Two motor leads, 6 and 5 mm thick, enter a robot's wrist through its hollow pivot. The wrist tilts 120° each way, so they need a place to curl loosely beside the pivot without catching on anything. That's your part. It stays still, on the forearm.

Datum: the outer face of the forearm's cheek, on the pivot's axis. The machined pad there is 112 mm across. In it, 0.5 mm below the face, lies a ball bearing of 85 mm outside diameter, and your part must keep its outer ring from creeping out. The pivot's head, 70 mm across, turns inside and stands 3 mm proud, with screw heads 4 mm higher. A cover closes the space 40 mm above the face. The leads arrive from a connector 90 mm toward the elbow. No load except the leads' own push. 300 a year.

A plain ring does both jobs. Its 80 mm bore clears the turning head by 5 mm all round, yet covers the bearing's outer ring by 2.5 mm, so that can't creep out. The wall is 4 mm thick and rises to 37 mm, which gives the leads room for one loose turn and stays 3 mm under the cover. A wall of 32 mm would leave a gap of 8 mm, and leads of 6 and 5 mm could climb over the rim and catch outside.

On the elbow's side a notch, 34 mm wide and 29 deep, lets both leads in side by side with room to move. The 8 mm left below it keeps the ring whole. A flange, 110 mm across and 5 thick, fits the pad and takes four M4 on a 99 mm circle, outside the wall where a key reaches them.

The leads rub here at every tilt, so I choose acetal: it is slippery and, where its edges are rounded, won't cut their jackets. Sharp from the mill, the notch's edges could still cut them, so these are rounded to 1 mm, inside and out, and the wall's rim with them. The notch's corners have a radius of 3 mm, so that the rounding runs on through them without a break. At 300 a year a mould wouldn't pay. The ring is turned from tube, then notch and holes are milled.

The model, in CadQuery:

```python
"""Cable cartridge."""

import math
import cadquery as cq


def polar(radius, angle):
    return (radius * math.cos(math.radians(angle)), radius * math.sin(math.radians(angle)))


def circle_of(d, count):
    """A bolt circle whose holes straddle the X axis."""
    return [polar(d / 2, (k + 0.5) * 360 / count) for k in range(count)]


EDGE = 0.5
CLEAR = {3: 3.4, 4: 4.5, 5: 5.5, 6: 6.6, 8: 9, 10: 11, 12: 13.5, 16: 18}
CARTRIDGE, CARTRIDGE_NOTCH = [(110, 5), (88, 37), (80, 37)], (34, 29)  # flange, outside, bore: (diameter, end) along Z
NOTCH_CORNER, RIM_ROUND = 3, 1  # the leads rub on the notch and the rim
CARTRIDGE_SCREWS = (4, circle_of(99, 4))  # thread, points

(flange_d, flange_top), (outside_d, top), (bore_d, _) = CARTRIDGE
screw_d, screw_points = CARTRIDGE_SCREWS

# A turned ring, whose rim is left square until it is rounded
cartridge = (
    cq.Workplane("XZ")
    .polyline([
        (flange_d / 2 - EDGE, 0),
        (flange_d / 2, EDGE),
        (flange_d / 2, flange_top - EDGE),
        (flange_d / 2 - EDGE, flange_top),
        (outside_d / 2, flange_top),
        (outside_d / 2, top),
        (bore_d / 2, top),
        (bore_d / 2, EDGE),
        (bore_d / 2 + EDGE, 0),
    ])
    .close()
    .revolve(360, (0, 0, 0), (0, 1, 0))
)

notch = (
    cq.Workplane("XY")
    .box(flange_d, *CARTRIDGE_NOTCH, centered=(False, True, False))
    .translate((-flange_d, 0, top - CARTRIDGE_NOTCH[1]))
)
cartridge = cartridge.cut(notch)
cartridge = cartridge.edges("|X").fillet(NOTCH_CORNER)
cartridge = cartridge.edges(">Z and %CIRCLE").fillet(RIM_ROUND)  # runs on through the notch, inside and out

screw_holes = (
    cq.Workplane("XY")
    .pushPoints(screw_points)
    .circle(CLEAR[screw_d] / 2)
    .extrude(flange_top)
)
result = cartridge.cut(screw_holes)
```
